Between a robot's tool flange and the flat top plate of a gripper, this part centres the gripper and holds it off. The flange's face is the datum: it is 63 mm across, with a 31.5 H7 bore 6 mm deep, M6 threads on a 50 mm circle at 45° steps and, at 0° on the same circle, a 6 mm dowel that stands out 8 mm. On the top plate, from 35 mm off the axis, lies a valve 20 mm high that turns with the gripper and must clear the robot's fixed nose, which ends 11 mm behind the datum; the joint sees 56 N m of torque and 24 N m of bending, and 1,000 are needed a year.

It is a round spacer with a spigot, so it is turned from 6061 bar, then drilled, reamed and anodised.

The valve settles the thickness. With 16 mm under the flange, the valve's top comes 4 mm behind the flange's face and stays 7 mm clear of the nose at any angle.

The disc is 63 mm like the flange. Its spigot is 31.46 mm and 5 mm long, so it slides into the bore without touching the bottom. A reamed 6.05 mm hole goes right through for the dowel, which fixes the adapter's angle.

Two more dowels centre the gripper on the adapter. The flange's own dowel ends 8 mm short of the top plate, and on M6 screws alone the plate's 6.6 mm holes let it sit 0.3 mm off centre or 0.7° askew. So the underside has two 6 H7 holes, 8 mm deep, at 90° and 180° on the 50 mm circle, for pressed-in 6 × 16 mm dowels that stand out 8 mm. These holes are plugged during anodising, which would tighten them by about 0.01 mm, nearly all that H7 allows. The top plate's designer is asked for two reamed 6.05 mm holes to match, right through; they leave the plate less than 0.05 mm and 0.1° of play. So spaced, the dowels let the plate on one way only.

Four of the flange's threads are enough. Plain 6.6 mm holes at 45°, 135°, 225° and 315° let long M6 screws clamp top plate and adapter together. In class 12.9 they hold 4 × 15 kN × 0.15 × 25 mm = 225 N m by friction, four times the torque.

The model, in FreeCAD:

```python
"""Gripper adapter."""

import math
import FreeCAD as App
import Part
from FreeCAD import Vector

LEAD = 0.5
SLIP = 0.04
CLEAR = {6: 6.6}
TIP = math.tan(math.radians(20))


def circle(pcd, count, start=0):
    """A bolt circle."""
    angles = [math.radians(start + 360 * k / count) for k in range(count)]
    return [(pcd / 2 * math.cos(a), pcd / 2 * math.sin(a)) for a in angles]


def through_hole(at, d):
    return Part.makeCylinder(d / 2, ADAPTER_T + 2, Vector(*at, -ADAPTER_T - 1))


def reamed(at, d, depth):
    """A blind reamed hole from the back, with its deeper drilled hole and the drill's tip."""
    drill = d - 0.2
    deep = depth + 1
    return [
        Part.makeCylinder(d / 2, depth + 2, Vector(*at, -ADAPTER_T - 2)),
        Part.makeCylinder(drill / 2, deep, Vector(*at, -ADAPTER_T)),
        Part.makeCone(drill / 2, 0, TIP * drill, Vector(*at, -ADAPTER_T + deep)),
    ]


TOOL_DOWEL, *TOOL_THREADS = circle(50, 8, start=0)
ADAPTER_T = 16
TOOL_SCREWS = TOOL_THREADS[::2]
PLATE_DOWELS = TOOL_THREADS[1:4:2]  # at 90 and 180 degrees; they centre the gripper's top plate, and are plugged during anodising

flange = Part.makeCylinder(63 / 2, ADAPTER_T, Vector(0, 0, -ADAPTER_T))
flange = flange.makeChamfer(LEAD, [e for e in flange.Edges if isinstance(e.Curve, Part.Circle)])

spigot = Part.makeCylinder((31.5 - SLIP) / 2, 5)
spigot = spigot.makeChamfer(
    LEAD, [e for e in spigot.Edges if isinstance(e.Curve, Part.Circle) and e.CenterOfMass.z > 4.9]
)

adapter = flange.fuse(spigot).removeSplitter()

for p in TOOL_SCREWS:
    adapter = adapter.cut(through_hole(p, CLEAR[6]))
adapter = adapter.cut(through_hole(TOOL_DOWEL, 6.05))
for p in PLATE_DOWELS:
    for tool in reamed(p, 6, 8):
        adapter = adapter.cut(tool)

result = adapter.removeSplitter()
Part.show(result)
```
